This pack powers an indoor service robot for a working day. It lies flat on the bottom plate, under a sheet-metal guard, and is drawn out to the rear by hand.

- Energy for eight hours at 80 W; up to 20 A.
- The charger gives 29.4 V at 5 A.
- Guard: 191.4 mm wide and 94.7 mm high inside. Leave at least 5 mm at both sides and on top for foam pads.
- Length up to 250 mm. A sheet stop 90 mm wide and 30 mm high stands against each end; the rear one is unscrewed before the pack is drawn out.
- The lead plugs in at the rear, above the stop.
- The foam grips the pack, so pulling it out takes about 100 N.
- Mass up to 5 kg, to be lifted by one person.
- 200 a year.

Eight hours at 80 W is 640 Wh. A charger of 29.4 V suits seven lithium-ion cells in series, 25.2 V nominal. With eight strings in parallel the pack holds 25.6 Ah, or 645 Wh, so there is hardly any reserve. At this volume I buy it complete, with its protection, at 4.5 kg.

The case is 180 × 240 × 89 mm with corners of 5 mm. In the guard that leaves 5.7 mm for foam at each side and above.

Both things that the hand needs are on the rear face, clear of the 30 mm stop. A pull strap, 20 mm wide, begins at 34 mm and stands out 24 mm in a loop 110 mm wide, enough for four fingers. The socket is above it, from 56 to 68 mm, in the middle, so the lead is unplugged without moving the strap.

The model, in CadQuery:

```python
"""Battery."""

import cadquery as cq

BATTERY_W = 180
BATTERY_L = 240
BATTERY_H = 89
KEEPER_H = 30

case = (
    cq.Workplane("XY")
    .rect(BATTERY_W, BATTERY_L)
    .extrude(BATTERY_H)
    .edges("|Z")
    .fillet(5)
)

# XT60 socket
socket = cq.Workplane("XY", origin=(0, BATTERY_L / 2, 56)).box(
    24, 4, 12, centered=(True, False, False)
)

# its pull strap
strap = (
    cq.Workplane("XY", origin=(0, BATTERY_L / 2, KEEPER_H + 4))
    .rect(110, 48)
    .extrude(20)
    .edges("|Z")
    .fillet(16)
    .faces("|Z")
    .shell(-2)
)

result = case.union(socket).union(strap)
```
